- Needed: 100,000 a year, two per toy turret. Closes a small worm gearbox and carries the upper ends of its shafts.
- Datum: output axis; z 0 at the case's underside. The case rim is at z 22.
- Output journal: 12 diameter, turning slowly, ending at z 26.5.
- Two fixed steel pins, 2 x 20, with tops at z 24: at (28.0, 7.6) over a gear ending at z 15.4, and at (20.0, -5.7) over a gear ending at z 21.8 that has a gate mark on its end.
- Motor: 20 wide, 15 high and 25 long, front face at x 39.6, axis at y -3.9, top at z 16.6. It must not lift.
- Case bosses for 2.6 screws at (14.5, 16.6) and (33.8, -14.6). Gearbox mounting screws pass at (47, 13) and (60, 13).
- Load: at clutch slip, about 40 N sideways on the second pin's top.
- Greased, dry surroundings.

The lid sets the gear centres at their upper ends, so journal bore and pin seats are formed together in one moulded ABS plate, 1.6 mm thick.

A collar lengthens the output bearing to 4 mm, with a 12.2 mm bore at its top. It ends at z 26, 0.5 mm below the journal's end. The pin seats are 2.04 mm. Small round bosses on top deepen them past the plate, so the second pin is held over 2 mm: 40/(2 × 2) = 10 MPa, modest for ABS.

The first gear ends well below the plate. A boss reaches down to z 15.6, supports the pin close to the gear and stops 0.2 mm above it. Over the second gear, a 0.5 mm recess clears the gate mark.

Two ribs, 12 mm wide, reach down to the motor's flat and hold it in its pocket without further screws. The plate also covers the case's mounting ear, so the mounting screws clamp both.

CAD program (build123d, mm):

```python
"""Gearcase lid."""

import math
from build123d import *

CASE_WALL = 1.6  # case and lid
DRAFT = 0.6
RIB = 1.3
CLEARANCE_HOLE = 2.9
MOTOR_D, MOTOR_FLATS, MOTOR_LENGTH = 20, 15, 25
FINE = 0.5
COARSE = 0.8
WORM_D = 5
WORM_WHEEL_TEETH, FIRST_PINION, SECOND_TEETH, SECOND_PINION, OUTPUT_TEETH = 36, 12, 50, 10, 42
PIN_SEAT = 2.04


def polar(radius, angle, centre=(0, 0)):
    return centre[0] + radius * math.cos(math.radians(angle)), centre[1] + radius * math.sin(math.radians(angle))


SECOND_WAY, FIRST_WAY = -16, 59
SECOND_AT = polar(COARSE * (SECOND_PINION + OUTPUT_TEETH) / 2, SECOND_WAY)
FIRST_AT = polar(FINE * (FIRST_PINION + SECOND_TEETH) / 2, FIRST_WAY, SECOND_AT)
BOX_MOTOR = (39.6, FIRST_AT[1] - (FINE * WORM_WHEEL_TEETH + WORM_D) / 2, CASE_WALL + MOTOR_FLATS / 2)
BOX_ROOM = [(-18, -7.5), (-7.5, -18), (16, -19.2), (30, -19.2), (38, -14.2), (38, 14), (33, 18), (-7.5, 18), (-18, 7.5)]
BOX_RIM = 22
BOX_TOP = 23.6
BOX_SCREWS, BOX_EARS = [(14.5, 16.6), (33.8, -14.6)], [(47, 13), (60, 13)]
BOX_PIN_Z, BOX_PIN_LENGTH = 4, 20
JOURNAL_D = 12
COLLAR_TOP = 26


def lean(height, draft=DRAFT):
    return abs(height) * math.tan(math.radians(draft))


def peg(at, d, z0, z1):
    """A short round without draft."""
    return Solid.make_cylinder(d / 2, abs(z1 - z0), Plane((at[0], at[1], min(z0, z1))))


def post(at, d, tip, root, draft=DRAFT):
    """A drafted boss, or the hole that a core pin leaves."""
    plane = Plane((at[0], at[1], tip), x_dir=(1, 0, 0), z_dir=(0, 0, root - tip))
    return Solid.make_cone(d / 2, d / 2 + lean(root - tip, draft), abs(root - tip), plane)


def prism(outline, tip, root, grow=0.0, draft=DRAFT):
    """A drafted extrusion of a polygon."""
    with BuildSketch() as profile:
        Polygon(*outline, align=None)
        offset(amount=grow + lean(root - tip, draft), kind=Kind.INTERSECTION)
    face = profile.face() if profile.face().normal_at().Z > 0 else -profile.face()
    solid = Solid.extrude_taper(face, (0, 0, abs(root - tip)), draft)
    return (solid if tip > root else solid.mirror(Plane.XY)).moved(Pos(0, 0, root))


def rectangle(x0, x1, y0, y1):
    return [(x0, y0), (x1, y0), (x1, y1), (x0, y1)]


def block(x0, x1, y0, y1, tip, root, grow=0.0, draft=DRAFT):
    return prism(rectangle(x0, x1, y0, y1), tip, root, grow, draft)


def motor_pocket(x0, y):
    return rectangle(x0, x0 + MOTOR_LENGTH + 0.2, y - MOTOR_D / 2 - 0.1, y + MOTOR_D / 2 + 0.1)


BOX_POCKET = motor_pocket(*BOX_MOTOR[:2])
BOX_EAR = [(38, 5), (65, 5), (65, 14.5), (62.5, 17), (38, 17)]

x, y, z = BOX_MOTOR
with BuildPart() as lid:
    with BuildSketch(Plane.XY.offset(BOX_RIM)):
        Polygon(*BOX_ROOM, align=None)
        Polygon(*rectangle(x - 2, x + MOTOR_LENGTH + 0.2, BOX_POCKET[0][1], BOX_POCKET[2][1]), align=None)
        offset(amount=CASE_WALL + 0.2, kind=Kind.INTERSECTION)
        Polygon(*BOX_EAR, align=None)
        with Locations(*BOX_SCREWS, *BOX_EARS):
            Circle(CLEARANCE_HOLE / 2, mode=Mode.SUBTRACT)
    extrude(amount=CASE_WALL)
    add([peg((0, 0), JOURNAL_D + 3.6, BOX_TOP, COLLAR_TOP), post(FIRST_AT, 5, 15.6, BOX_RIM)])
    add([peg(at, 5.6, BOX_TOP, BOX_TOP + 1.6) for at in (FIRST_AT, SECOND_AT)])
    add([block(x + at, x + at + RIB, y - 6, y + 6, z + MOTOR_FLATS / 2, BOX_RIM) for at in (4, 18)])  # hold the motor down
    add([peg(at, PIN_SEAT, 15, BOX_PIN_Z + BOX_PIN_LENGTH + 0.2) for at in (FIRST_AT, SECOND_AT)], mode=Mode.SUBTRACT)
    add(peg(SECOND_AT, 10.6, BOX_RIM, BOX_RIM + 0.5) - peg(SECOND_AT, 3.6, BOX_RIM, BOX_TOP), mode=Mode.SUBTRACT)  # clears the pinion's gate
    add(post((0, 0), JOURNAL_D + 0.2, COLLAR_TOP, BOX_RIM), mode=Mode.SUBTRACT)

result = lid.part
```
